Design the moving arcing contact of a 600 A air switch. It screws into an M6 hole in a copper arm, 330 mm from the arm's pivot, and points along the arm's path. Distances run from the arm's face. A collet of four spring fingers waits there, with a 5.5 mm throat from 40 to 43 mm and a wider bore behind it. A nozzle surrounds the collet: it starts at 28 mm and narrows to 7.5 mm. On opening, the contact must pull the collet along against 110 N, then slip out at no more than about 220 N and take the arc. On closing it must enter easily. Each unit has six, so 1800 are made a year.

The part has to hold going out and slip going in, so its two slopes differ. A 6.2 mm knob sits just behind the throat, from 43.2 mm. Its back rises at 55° to the axis, to hold the fingers; its front is a cone 6.5 mm long, to spread them gently. On the arm's side of the knob, a 5.7 mm waist keeps the fingers sprung open by 0.2 mm, so they press and conduct while closed. The release force depends on small diameters and needs a test.

I turn it from 8 mm hexagon bar in CuCr1Zr, which keeps its strength when hot. The hexagon is left for the first 16 mm, as a spanner grip that stops 12 mm short of the nozzle. The M6 thread is 12 mm long with a relief at the shoulder. There the core is 4.6 mm, and 220 N gives 13 MPa.

CAD program (FreeCAD, mm):

```python
"""Arcing probe. Its waist spreads the tulip's fingers, and its knob lies just behind them: a long cone to go in, a steep back to hold."""

import FreeCAD as App
import Part
from FreeCAD import Vector
from math import atan2, cos, pi, radians, sin, tan

POST_H = 165
FRAME_Y = 260
TERMINAL_Y = FRAME_Y - POST_H
BLADE_Y = TERMINAL_Y - 60
Z = Vector(0, 0, 1)

THREAD_PITCH = {6: 1, 8: 1.25, 10: 1.5, 12: 1.75, 16: 2}


def threaded_end(d, shoulder, tip, pitch=None):
    """Corners of a male thread: a relief of two pitches at the shoulder, and a chamfer at the tip."""
    pitch, way = pitch or THREAD_PITCH[d], 1 if tip > shoulder else -1
    deep, relief = round(0.7 * pitch, 1), shoulder + way * round(2 * pitch, 1)
    return [(d / 2 - deep, shoulder), (d / 2 - deep, relief), (d / 2, relief), (d / 2, tip - way * deep), (d / 2 - deep, tip)]


def hexagon(across, corners=6):
    radius = across / 2 / cos(pi / corners)
    points = [Vector(radius * cos(2 * pi * i / corners), radius * sin(2 * pi * i / corners), 0) for i in range(corners)]
    return Part.Face(Part.makePolygon(points + points[:1]))


HORN_FACE = -26
TULIP_TIP = 46
TULIP_THROAT = 5.5
THROAT_L = 3
PROBE_HEX, PROBE_HEX_L, PROBE_WAIST = 8, 16, 12
PROBE_THREAD = (6, 0, -12)
PROBE_NECK = TERMINAL_Y - BLADE_Y - HORN_FACE - TULIP_TIP + THROAT_L

waist, knob, tip, back_angle = TULIP_THROAT / 2 + 0.1, TULIP_THROAT / 2 + 0.35, 1.5, 55
ramp, cone, end = (PROBE_NECK + z for z in (0.2, 1.5, 8))

# Rounded tip, tangent to the end face and to the long cone
tip_radius = 1
slope = atan2(end - cone, knob - tip)
setback = tip_radius * tan(slope / 2)
arc_start = Vector(tip - setback, 0, end)
arc_middle = Vector(tip - setback + tip_radius * sin(slope / 2), 0, end - tip_radius + tip_radius * cos(slope / 2))
arc_end = Vector(tip + setback * cos(slope), 0, end - setback * sin(slope))

corners = [(knob, cone), (knob, ramp + (knob - waist) / tan(radians(back_angle))), (waist, ramp), (waist, ramp - PROBE_WAIST), (knob, ramp - PROBE_WAIST - 1), (knob, 0),
           *threaded_end(*PROBE_THREAD), (0, PROBE_THREAD[2]), (0, end)]
side = Part.makePolygon([arc_end] + [Vector(r, 0, z) for r, z in corners])
profile = Part.Wire([Part.LineSegment(Vector(0, 0, end), arc_start).toShape(), Part.Arc(arc_start, arc_middle, arc_end).toShape()] + side.Edges)

piece = Part.Face(profile).revolve(Vector(0, 0, 0), Z, 360)
piece = piece.fuse(hexagon(PROBE_HEX).extrude(Z * PROBE_HEX_L)).removeSplitter()

result = piece
Part.show(result)
```
